- Closes the underside of a drone's motor pod, keeps water off the controller inside and holds a signal lamp.
- Datum: rotor axis, on the pod's lower rim; x points away from the arm.
- Pod rim: a flat ring from radius 34.3 to 36.9 mm. M3 threads, 7.5 mm deep, at radius 31.5 and 50°, 130°, 230° and 310°.
- Seal: O-ring 69 x 1 mm between rim and cover.
- Lamp lens: 10 x 22 mm, centred at x 26 and bonded from inside. Its flange, 1.2 mm thick and 1 mm wider, with its corners cut to radius 33.2, lies level with the rim. The lamp's board rests on it.
- Exposure: showers, wet grass and knocks when packed. No working load.
- Taken off for repairs; 6,000 a year.

The cover needs a true sealing face, a lens frame and sunk screws, but carries no load and no heat. A PA6-GF30 moulding does this at low cost, with a 2 mm wall, and all of it draws straight.

The O-ring sets the rim. Its groove is 1.4 mm wide and 0.8 deep, so the 1 mm cord is squeezed by a fifth. It lies over the pod's ring, with about 1 mm of the cover's rim on either side. The rim is at least 2.5 mm thick, which leaves 1.7 mm or more under the groove.

Four screws sit inside the seal, in bosses 2.5 mm thick under their heads. M3 x 8 then has 5.5 mm of thread in the pod. The heads lie in 6 mm wells, clear of grass. The 3.4 mm screw holes lie inside the O-ring, so water could creep under a dry head and into the pod behind the seal. Each head is therefore bedded in neutral-cure silicone sealant, which doesn't corrode the controller. A thin ring of it on the well's floor squeezes out as the head seats, so the screw still clamps on the boss. After a repair the old sealant is cleaned off and fresh laid, and it cures for a day before the drone goes out in the wet.

A frame round the lens opening ends 1.2 mm below the rim, so the lens's flange lies flush and is glued on a ledge 0.85 mm wide, which shrinks to under 0.2 mm at the two outer corners, where the flange is cut. The opening leaves 0.15 mm round the lens for adhesive, which must fill it all round, as the ledge alone can't be trusted to seal those corners. The outside is a faceted dish 11 mm deep.

CAD program (build123d, mm):

```python
"""Pod cover."""

import functools
import math
from build123d import *

DRAFT = 1  # on walls
RIB_DRAFT = 0.6  # on ribs, posts and bores
BOND = 0.15  # the glue line round a moulding
M3_CLEAR = 3.4
SEAL_DEPTH = 0.8
POD_D = 74.4
POD_BOTTOM = -16
POD_DRAFT = 1
COVER_SCREW_R = 31.5
COVER_SCREW_ANGLES = (50, 130, 230, 310)
COVER_BOSS = 6.5
COVER_RIM, COVER_DEPTH, COVER_WALL, COVER_FOOT_R = 2.5, 11, 2, 29
COVER_FLAT = (-27, 3, 17)  # from x, to x, half width
COVER_SEAL, COVER_GROOVE_W, COVER_ROOM = 69, 1.4, 66.8  # O-ring in the cover's rim
LENS_X = 26
LENS_L = 10
LENS_W = 22
LENS_WALL = 1.2


def tan(degrees):
    return math.tan(math.radians(degrees))


def polar(radius, angle, across=0):
    c, s = math.cos(math.radians(angle)), math.sin(math.radians(angle))
    return (radius * c - across * s, radius * s + across * c)


def inset(points, by):
    """An anticlockwise outline moved inward, with mitred corners."""
    moved = []
    for before, here, after in zip(points[-1:] + points, points, points[1:] + points[:1]):
        a, b = (Vector(*here) - Vector(*before)).normalized(), (Vector(*after) - Vector(*here)).normalized()
        way = Vector(-a.Y - b.Y, a.X + b.X) / (1 + a.dot(b))
        moved.append((here[0] + by * way.X, here[1] + by * way.Y))
    return moved


def faceted(points, *levels):
    """A flat-faced solid through an outline at levels (z, inset), lowest first."""
    rings = [[Vector(x, y, z) for x, y in inset(points, by)] for z, by in levels]
    sides = [[low[i - 1], low[i], high[i], high[i - 1]] for low, high in zip(rings, rings[1:]) for i in range(len(points))]
    return Solid(Shell([Face(Wire.make_polygon(corners)) for corners in (rings[0][::-1], *sides, rings[-1])])).fix()


def drafted(points, start, end, angle=DRAFT):
    """An outline drawn from z = start to z = end, narrowing as it goes."""
    return faceted(points, *sorted([(start, 0), (end, abs(end - start) * tan(angle))]))


def oblong(x0, x1, y0, y1):
    return [(x0, y0), (x1, y0), (x1, y1), (x0, y1)]


def post(d, start, end, angle=RIB_DRAFT):
    """A round post from z = start to z = end, d across at its end and wider at its start."""
    root = d / 2 + abs(end - start) * tan(angle)
    return Solid.make_cone(root, d / 2, abs(end - start), Plane((0, 0, start), (1, 0, 0), (0, 0, end - start)))


def cored(d, start, end):
    """A core pin from z = start to z = end, d across at its start."""
    return post(d - 2 * abs(end - start) * tan(RIB_DRAFT), start, end)


def pin(d, start, end):
    """A plain round from one point to another."""
    way = Vector(*end) - Vector(*start)
    return Solid.make_cylinder(d / 2, way.length, Plane(start, z_dir=way))


def turned(points, axis=Axis.Z):
    """A section revolved: (radius, z) about z, or (x, radius) about x."""
    with BuildPart() as part:
        with BuildSketch(Plane.XZ):
            Polygon(*points, align=None)
        revolve(axis=axis)
    return part.part


COVER_SCREWS = [polar(COVER_SCREW_R, a) for a in COVER_SCREW_ANGLES]
POD_RIM = POD_D / 2 + POD_BOTTOM * tan(POD_DRAFT)


def cover_form(wall=0):
    """The pod cover's faceted dish, hanging from z = 0. With a wall, the room inside it."""
    x0, x1, y = COVER_FLAT
    rim, reach = POD_RIM - wall, POD_RIM + 1
    with BuildPart() as form:
        for z, outline in ((wall - COVER_DEPTH, oblong(x0, x1, -y, y)), (wall - COVER_RIM, oblong(-reach - 8, reach, -reach, reach)), (wall + 1, oblong(-reach - 8, reach, -reach, reach))):
            with BuildSketch(Plane.XY.offset(z)):
                Polygon(*outline, align=None)
        loft(ruled=True)
        add(turned([(0, wall - COVER_DEPTH - 1), (COVER_FOOT_R - wall / 2, wall - COVER_DEPTH - 1), (rim - 0.1, wall / 2 - COVER_RIM), (rim, 0), (0, 0)]), mode=Mode.INTERSECT)
    return form.part


def lens_outline(grow=0):
    return inset(oblong(LENS_X - LENS_L / 2, LENS_X + LENS_L / 2, -LENS_W / 2, LENS_W / 2), -grow)


def cover_room():
    with BuildPart() as room:
        add(cover_form(COVER_WALL))
        add(cored(COVER_ROOM, 0, -COVER_DEPTH), mode=Mode.INTERSECT)
        add([Pos(*p) * post(COVER_BOSS + 2, -COVER_DEPTH, 0) for p in COVER_SCREWS], mode=Mode.SUBTRACT)
        add(drafted(lens_outline(1.8), -COVER_DEPTH, -LENS_WALL), mode=Mode.SUBTRACT)
    return room.part


def cover_groove():
    return make_ring(COVER_SEAL, COVER_SEAL + 2 * COVER_GROOVE_W, -SEAL_DEPTH, 0)


@functools.cache
def make_pod_cover():
    with BuildPart() as cover:
        add(cover_form())
        add([cover_room(), cover_groove()], mode=Mode.SUBTRACT)
        add(drafted(lens_outline(BOND), -LENS_WALL, -COVER_DEPTH), mode=Mode.SUBTRACT)
        add([Pos(*p) * post(6, -COVER_DEPTH, -COVER_RIM, 2) for p in COVER_SCREWS], mode=Mode.SUBTRACT)
        add([pin(M3_CLEAR, (*p, -COVER_RIM), (*p, 0)) for p in COVER_SCREWS], mode=Mode.SUBTRACT)  # inside the O-ring, so the heads are bedded in silicone sealant
    return cover.part


def make_ring(bore, outside, start, end):
    with BuildPart() as ring:
        with BuildSketch(Plane.XY.offset(start)):
            Circle(outside / 2)
            Circle(bore / 2, mode=Mode.SUBTRACT)
        extrude(amount=end - start)
    return ring.part


result = make_pod_cover()
```
